- Purpose: stop a drill gearmotor from being driven into a combat robot when its wheel is rammed from the side.
- Datum: the drive's axis and the back face of the gearbox, which is plastic and 42 mm across.
- The motor continues behind that face. It is 36 mm across, and 38.4 mm from 4 mm behind the face. The part has to pass over it from the motor's free end.
- Two M4 screws come from the frame, parallel to the axis, 25.4 mm above and below it. Their tips reach 9.5 mm behind the face. They are turned from outside, and nobody can hold a nut.
- Load: 2,600 N along the axis, away from the screws' heads.
- The robot is short of weight.
- Two a year.

The part must surround the motor, push on a narrow plastic rim and hold two threads. A ring with two ears does all three. It is milled from 7075-T6 plate, light and strong enough to tap.

The 38.7 mm bore passes the motor with 0.15 mm a side, and a 0.4 mm chamfer eases the bore's edge at the gearbox face. What remains against the gearbox is about 160 mm², so the ram presses on it with 16 MPa.

The ring is 45 mm across and 9.5 mm thick. Halfway between the screws its section is only 3.15 x 9.5 mm. Half the load gives 8.1 N m on each such section, or about 170 MPa, still below the alloy's yield.

Twist is worse. Where the ears' tangents leave the ring, the section is still 3.15 x 9.5 mm, and the same even load twists it with 4.8 N m. That is about 190 MPa of shear. The commoner 6061-T6 yields in shear at about 160 MPa, so a ring of it would be bent for good by the ram. That is why the plate is 7075-T6, which yields in shear at about 290 MPa and weighs 4% more.

The ears are 10 mm wide and run into the ring on tangents. Their M4 threads go right through, so the screws engage the full thickness and no nut is needed.

CAD program (OpenSCAD, mm):

```openscad
// Thrust ring. Slips over the motor and bears on the back of the gearbox, so that a side blow on the wheel goes through two screws into the rails.

$fn = 96;

HEIGHT = 76.2;  // of the robot's frame; each screw passes through the middle of a frame tube
TUBE = 25.4;
RAIL_Z = (HEIGHT - TUBE) / 2;
LEAD_IN = 0.4;
// for 7075-T6; a ram would twist 6061-T6 past its yield
THRUST_RING_DIAMETER = 45;
THRUST_RING_BORE = 38.7;
THRUST_RING_THICKNESS = 9.5;
THRUST_EAR = 10;
THRUST_SCREW = 4;

eps = 0.01;

// A circle with two ears, joined to it by tangents.
module thrust_ring_outline() {
    hull() {
        circle(d = THRUST_RING_DIAMETER);
        for (side = [1, -1])
            translate([0, side * RAIL_Z])
                circle(d = THRUST_EAR);
    }
}

difference() {
    translate([0, 0, -THRUST_RING_THICKNESS])
        linear_extrude(THRUST_RING_THICKNESS)
            difference() {
                thrust_ring_outline();
                circle(d = THRUST_RING_BORE);
                for (side = [1, -1])
                    translate([0, side * RAIL_Z])
                        circle(d = THRUST_SCREW);  // M4
            }

    // lead-in of the bore
    translate([0, 0, -LEAD_IN - eps])
        cylinder(h = LEAD_IN + 2 * eps,
                 r1 = THRUST_RING_BORE / 2 - eps,
                 r2 = THRUST_RING_BORE / 2 + LEAD_IN + eps);
}
```
